At each tip of a scrubber's squeegee a roller keeps the bar off walls and shelves. The post is the roller's axle and keeps it on.

- It stands on a 4 mm stainless plate with an 8.4 mm hole. An M8 lock nut, 9.2 mm high, goes on from below.
- The plastic roller has a 12 mm bore, 28.7 mm long, and must turn freely. Its top is flat.
- The roller must come off with a spanner and pliers.
- Load: at worst the machine's full push of 1,000 N sideways on the roller, 17 mm above the plate.
- There is open space above.
- Wet with dirty water and detergent.
- Number needed: 600 a year.

One turned piece of 304 serves as axle, retainer and screw. It does not rust under the roller.

The shoulder is 11.9 mm in diameter and 29.4 mm long. That leaves the roller 0.1 mm on the diameter and 0.7 mm of end play, however tight the nut is. A 30 mm head holds the roller down. Above, it tapers to a waisted knob, 64 mm over the plate, which pliers can hold while the nut is turned.

Below the shoulder is an M8 thread, 16 mm long: 4 mm for the plate, 9.2 for the nut and the rest to spare. A 6.2 mm relief at its root lets the shoulder seat flat on the plate.

A push of 1,000 N at 17 mm bends the shoulder's foot with 1,000 × 17 / 165 = 103 MPa. It also tilts the post about the shoulder's edge and pulls the thread with 1,000 × 17 / 5.95 = 2.9 kN, or 95 MPa in the relief.

CAD program (CadQuery, mm):

```python
"""Roller post."""

import cadquery as cq

ROLLER_POST = [(3.3, -16), (4, -15.3), (4, 0), (5.95, 0), (5.95, 29.4), (15, 29.4), (15, 32), (7.5, 39), (5, 39), (5, 49), (7.5, 49), (7.5, 62), (5.5, 64)]
POST_RELIEF = (3.1, -1.6, 0)


def turned(outside):
    """Revolves an (r, z) contour."""
    points = outside + [(0, outside[-1][1]), (0, outside[0][1])]
    return cq.Workplane("XZ").polyline(points).close().revolve(360, (0, 0), (0, 1))


def groove(root, z0, z1, to):
    return cq.Workplane("XY", origin=(0, 0, z0)).circle(to).circle(root).extrude(z1 - z0)


post = turned(ROLLER_POST).cut(groove(*POST_RELIEF, 4.5))

result = post
```
